- Holds the bearing at the free end of a floor robot's main brush, and keeps hair out of it. The cap stands still while the brush turns at 1,300 rpm.
- Datum: the end of the brush's tube, outward positive, in mm.
- Brush end: a turning flange 24 across, up to 2.0; then a shaft that tapers from 5.8 to 5.5 and carries the bearing.
- Bearing: 4 x 9 x 4, from 9.3 to 13.3. The shaft ends at 13.3. Only the outer ring, whose inside is 5.9 across, may touch the cap.
- Housing: a slot 13.2 wide in a wall from 9 to 11, and a cradle with a 13.1 bore from 4.2 to 8.2. The cradle's inner face must keep the brush from drifting outward.
- Free room outward to 22.
- Load: up to 15 N across the axis when the brush jams at this end.
- 100,000 each year.

Hair travels along a brush toward its ends, so the cap is a closed cup. Only its inner side is open, and there a flange 22 across lies 0.6 from the turning one. Should they touch, acetal rubs without grease; that is why it is chosen over ABS.

The body is 13 across, tapering to 12.8, and so slips into slot and cradle. The flange ends at 4.0, 0.2 inside the cradle's face, which stops the brush from moving outward.

The bearing is pressed into 8.93, with about 2 mm of wall round it. It stops on a shoulder that begins at a radius of 3.7 and so meets only the outer ring. A recess of 0.6 behind it keeps shaft and inner ring clear of the end wall, which is 1.5 thick.

The inside narrows in steps away from its mouth. A plain two-part mould therefore forms it, with the gate on the flange.

The part in build123d (millimetres):

```python
"""Roller cap. Holds the idle bearing, and shields it from hair. z runs outward from the end of the brush's tube."""

from build123d import *

def grip(d):
    """The interference of a press fit in plastic."""
    return min(round(d / 125, 2), 0.1)


ADD = Mode.ADD
ASIDE = Mode.PRIVATE
HERE = ((0, 0),)


def polygon(*corners):
    """Corners (x, y), or (x, y, radius) where they are rounded."""
    if sum(a[0] * b[1] - a[1] * b[0] for a, b in zip(corners, corners[1:] + corners[:1])) < 0:
        corners = corners[::-1]
    with BuildSketch(mode=ASIDE) as sketch:
        Polygon(*[c[:2] for c in corners], align=None)
        for x, y, r in (c for c in corners if len(c) == 3):
            fillet(sketch.vertices().sort_by_distance((x, y, 0))[0], r)
    return sketch.sketch


def place(solids, at, mode):
    """Patterns solids at places (x, y) or Locations, and joins them to the piece being built."""
    copies = [s.moved(p if isinstance(p, Location) else Location(p)) for p in at for s in solids]
    if mode != ASIDE:
        add(copies, mode=mode)
    return copies[0] if len(copies) == 1 else copies


def spun(*corners, mode=ADD, at=HERE, arc=360):
    """Revolves corners (r, z) about z."""
    return place(revolve(Plane.XZ * polygon(*corners), Axis.Z, arc, mode=ASIDE).solids(), at, mode)


seat = (9 - grip(9)) / 2
with BuildPart() as p:
    spun((seat + 0.3, 2.6), (11, 2.6), (11, 4), (6.5, 4), (6.4, 15.4), (0, 15.4), (0, 13.9), (3.7, 13.9), (3.7, 13.3), (seat, 13.3), (seat, 9.3))

result = p.part
```
